Vacuum for a suction cup runs down the hollow rod of a small air cylinder. At the rod's upper end a piece is needed that connects the hose fitting to the rod.

- Rod end: male M8 thread, 16 mm long, bore 3.8 mm. At least 10 mm of it should be engaged.
- Fitting: coated male R1/4 stud that enters 7 mm into a G1/4 port, on the same axis.
- Air at 0.8 bar below atmosphere passes through. The piece must not throttle it more than the rod does, and must not leak.
- It rides on the rod: 50 mm stroke, up to 300 mm/s, so keep it light.
- An ordinary spanner must hold it while the fitting is tightened.
- Surroundings: dry, crumbs, wiped daily.
- 10 pieces a year.

Both threads share one axis and a spanner must grip the outside, so this is a turning job from hexagon bar. Aluminium 6061-T6 keeps the moving mass low, and anodising protects it from daily wiping.

The hexagon is 18 mm across flats. Over the G1/4 thread, 13.16 mm across, that leaves 2.4 mm of wall at the flats. The port is threaded 9 mm deep for a 7 mm stud, with 2.5 mm more drilled for the tap to run out.

At the other end, M8 is threaded 13 mm deep, so the rod can engage 11 mm, about 1.4 diameters. The M8 tapping drill, 6.8 mm, simply runs on into the port. That bore is wider than the rod's 3.8 mm, so it throttles nothing, and it saves a separate drilling. The total length is 31 mm. Sealant in both threads closes them and keeps them from turning loose.

The part in OpenSCAD (millimetres):

```openscad
// Hose adapter.

$fn = 96;

PITCH_M8 = 1.25;  // ISO 261, coarse
G14 = [13.16, 1.337];
ADAPTER_AF = 18;
ADAPTER_THREAD = 13;
HOSE_ADAPTER_L = 31;
ADAPTER_EDGE = 0.4;
ADAPTER_CORNER = 1.4;
TAP_ROOM = 2.5;
eps = 0.01;

function tap_drill(d, pitch) = round((d - pitch) * 10) / 10;

// A round solid about z, from the corners [radius, z] of its half section.
module turned(corners) {
    rotate_extrude() polygon(corners);
}

// A hexagon about z with turned-off corners.
module hexagon(flats, length, edge = 0.5) {
    r = flats * 1.16 / 2;
    intersection() {
        linear_extrude(length) circle(r = flats / 2 / cos(30), $fn = 6);
        turned([
            [0, 0], [r - edge, 0], [r, edge],
            [r, length - edge], [r - edge, length], [0, length]
        ]);
    }
}

// A hexagon that takes the rod's M8 end at z = 0 and a pipe thread at the other; thread sealant seals and locks both.
module adapter(length, port, port_depth) {
    r = port[0] / 2;
    core = tap_drill(port[0], port[1]) / 2;
    drilled = length - port_depth - TAP_ROOM;
    edge = ADAPTER_EDGE;

    difference() {
        hexagon(ADAPTER_AF, length, ADAPTER_CORNER);
        turned([
            [0, -eps], [4 + edge, -eps], [4 + edge, 0], [4, edge],
            [4, ADAPTER_THREAD], [0, ADAPTER_THREAD]
        ]);
        translate([0, 0, -eps])
            cylinder(d = tap_drill(8, PITCH_M8), h = length + 2 * eps);
        turned([
            [0, drilled - core * tan(31)], [core, drilled],
            [core, length - port_depth], [r, length - port_depth],
            [r, length - edge], [r + edge, length],
            [r + edge, length + eps], [0, length + eps]
        ]);
    }
}

adapter(HOSE_ADAPTER_L, G14, 9);
```
